This piece carries the motor and its speed controller on the end of a spraying quadcopter's arm. It sits on top of the arm tube and is drawn down by a clamp from below.

Datum: rotor axis and tube axis; x outward, z up. The tube is 40 mm in diameter and ends at x = 32, with an 18 mm lead hole on top at x = -151. A lamp's 40 mm spigot fills x = 40 to 45; its lead comes from the controller and goes down to it through a bush for a 5 mm hole at x = 36. Six M4 screws come up from the clamp at x = -163, -39 and 10, y = ±26.5. The motor's foot, 88 mm across, sits at z = 33 on four M4 screws from below at x = ±20, y = ±33; its centre screw hangs down to z = 28. The bell, 110 mm across, turns above z = 42 and needs cooling air from below. The controller, 66 x 40 x 15 mm, hangs at x = -101 from a cover at z = 40, held by M3 screws at x = -166 and -63.

Thrust is 190 N, torque 7.5 N m. It gets wet with spray. 4,800 a year.

One piece has to be saddle, motor mount and controller box, with thin walls and many bosses. At 4,800 a year that is a die-casting, in A380, painted against the spray.

The box is 50 mm wide with 2 mm walls, and its trough runs on under the motor, which gives the centre screw room. Round the rotor axis it widens into a 110 mm dish with a 3 mm floor. Four fins on each side brace that floor against the box's walls. The front screw pair stands on the fin at x = 10, so the thrust pulls between two pairs and not beyond the last one.

Two slots and four 8 mm holes in the dish let air up into the motor. The rim stops at z = 40, 2 mm under the turning bell.

The lower edge ends 0.4 mm above the tube's axis, so the screws grip the tube before the halves can touch. Six M4 and two M3 holes are tapped in a jig; the other holes are cored.

CAD program (CadQuery, mm):

```python
"""Pod base."""

import math
import cadquery as cq

TUBE_D = 40
DRAFT = 1.5
SPLIT = 0.4
POD_START, POD_END, POD_HALF, POD_TOP, POD_WALL = -172, 45, 25, 40, 2
MOTOR_D, MOTOR_SEAT = 110, 33
FIN_X = (-30, -10, 10, 30)
POD_BOLTS = [(x, y) for x in (-163, -39, FIN_X[2]) for y in (-26.5, 26.5)]  # the front pair stands on a fin, over the tube
MOTOR_SCREWS = [(x, y) for x in (-20, 20) for y in (-33, 33)]
COVER_SCREWS = (-166, -63)
WIRE_X = -151
LAMP_HOLE_X = 36
LAMP_HOLE_D = 5
PITCH = {3: 0.5, 4: 0.7, 5: 0.8, 6: 1}
UP, DOWN = 1, -1


def tan(degrees):
    return math.tan(math.radians(degrees))


def pad(x0, x1, y0, y1, radius, top, bottom, taper):
    """A block with round corners that narrows from top to bottom."""
    sketch = cq.Sketch().rect(x1 - x0, y1 - y0).vertices().fillet(radius)
    center = ((x0 + x1) / 2, (y0 + y1) / 2, top)
    return cq.Workplane("XY", origin=center).placeSketch(sketch).extrude(bottom - top, taper=taper)


def rod(x, y, z0, z1, d, end_d):
    """A round boss or, cut, a hole; it tapers from d to end_d."""
    return cq.Workplane(obj=cq.Solid.makeCone(d / 2, end_d / 2, z1 - z0, cq.Vector(x, y, z0)))


def tube(start, end, d):
    return cq.Workplane("YZ", origin=(start, 0, 0)).circle(d / 2).extrude(end - start)


def dish(floor, floor_r, top_r, radius):
    """A round dish up to the pod's top, with a rounded floor edge."""
    return rod(0, 0, floor, POD_TOP, 2 * floor_r, 2 * top_r).faces("<Z").edges().fillet(radius)


def tapped_hole(at, way, d, depth):
    """A drilled and tapped hole; d is the thread."""
    r, core = d / 2, d / 2 - PITCH[d] / 2
    end = depth + 3 * PITCH[d]
    wall = [(0, 0), (r, 0), (r, depth), (core, depth), (core, end), (0, end + core / tan(59))]
    return (
        cq.Workplane("XZ", origin=at)
        .polyline([(u, way * v) for u, v in wall])
        .close()
        .revolve(360, (0, 0, 0), (0, 1, 0))
    )


WIRE_HOLE_D = 18
RIDGE = TUBE_D / 2 + POD_WALL
SPINE_HALF, BAY_TOP, POD_BAYS = 9, 24, [(-140, -48), (-30, 0)]  # between the bolts only a spine, 18 mm wide, lies on the tube
INLET_SLOT, INLETS, INLET_D = (6.5, 27, 49), [(x, y) for x in (-20, 20) for y in (-42, 42)], 8  # cooling air through the motor's dish


def pod_trough(floor):
    half = POD_HALF - POD_WALL
    return pad(POD_START + POD_WALL, POD_END - POD_WALL - 1, -half, half, 3, POD_TOP, floor, DRAFT)


r, floor = MOTOR_D / 2, MOTOR_SEAT - 3

# room inside the pod
room = pod_trough(10).union(dish(MOTOR_SEAT, r - 3, r - 2.5, 1))
room = room.cut(tube(POD_START, POD_END, 2 * RIDGE))
for x in COVER_SCREWS:
    room = room.cut(rod(x, 0, 20, POD_TOP, 7.2, 6.2))
foot = 2.9 + 20 * tan(DRAFT)
rib = (
    cq.Workplane("YZ", origin=(POD_START, 0, POD_TOP))
    .polyline([(-2.9, 0), (2.9, 0), (foot, -20), (-foot, -20)])
    .close()
    .extrude(COVER_SCREWS[0] - POD_START)
)
room = room.cut(rib)

# shell, fins and bolt bosses
base = pad(POD_START, POD_END + 0.3, -POD_HALF, POD_HALF, 4, POD_TOP, SPLIT, 1)
base = base.union(dish(floor, r - 0.4, r, 2.5))
for x in FIN_X:
    reach = math.sqrt((r - 4) ** 2 - x * x)
    fin = (
        cq.Workplane("XY", origin=(x, 0, SPLIT))
        .rect(2, 52)
        .workplane(offset=floor + 0.5 - SPLIT)
        .rect(3.4, 2 * reach)
        .loft(ruled=True)
    )
    base = base.union(fin)
for x, y in POD_BOLTS:
    base = base.union(rod(x, y, SPLIT, floor + 1 if x > -r else POD_TOP, 8, 9.4))

# room, bays and tube
base = base.cut(room)
for x0, x1 in POD_BAYS:
    for y0, y1 in ((SPINE_HALF, 30), (-30, -SPINE_HALF)):
        base = base.cut(pad(x0, x1, y0, y1, 3, BAY_TOP, 0, 3).intersect(pod_trough(0)))
base = base.cut(tube(POD_START - 1, POD_END + 1, TUBE_D))

# openings
base = base.cut(rod(WIRE_X, 0, 15, 25, WIRE_HOLE_D, WIRE_HOLE_D + 0.6))
base = base.cut(rod(LAMP_HOLE_X, 0, 15, 25, LAMP_HOLE_D, LAMP_HOLE_D + 0.6))
for x, y in MOTOR_SCREWS:
    base = base.cut(rod(x, y, floor, MOTOR_SEAT, 4.5, 4.8))
half, near, far = INLET_SLOT
for y0, y1 in ((near, far), (-far, -near)):
    base = base.cut(pad(-half, half, y0, y1, 4, MOTOR_SEAT, floor, 3))
for x, y in INLETS:
    base = base.cut(rod(x, y, floor, MOTOR_SEAT, INLET_D, INLET_D + 0.3))

# threads
for x, y in POD_BOLTS:
    base = base.cut(tapped_hole((x, y, SPLIT), UP, 4, 9))
for x in COVER_SCREWS:
    base = base.cut(tapped_hole((x, 0, POD_TOP), DOWN, 3, 8))

result = base
```
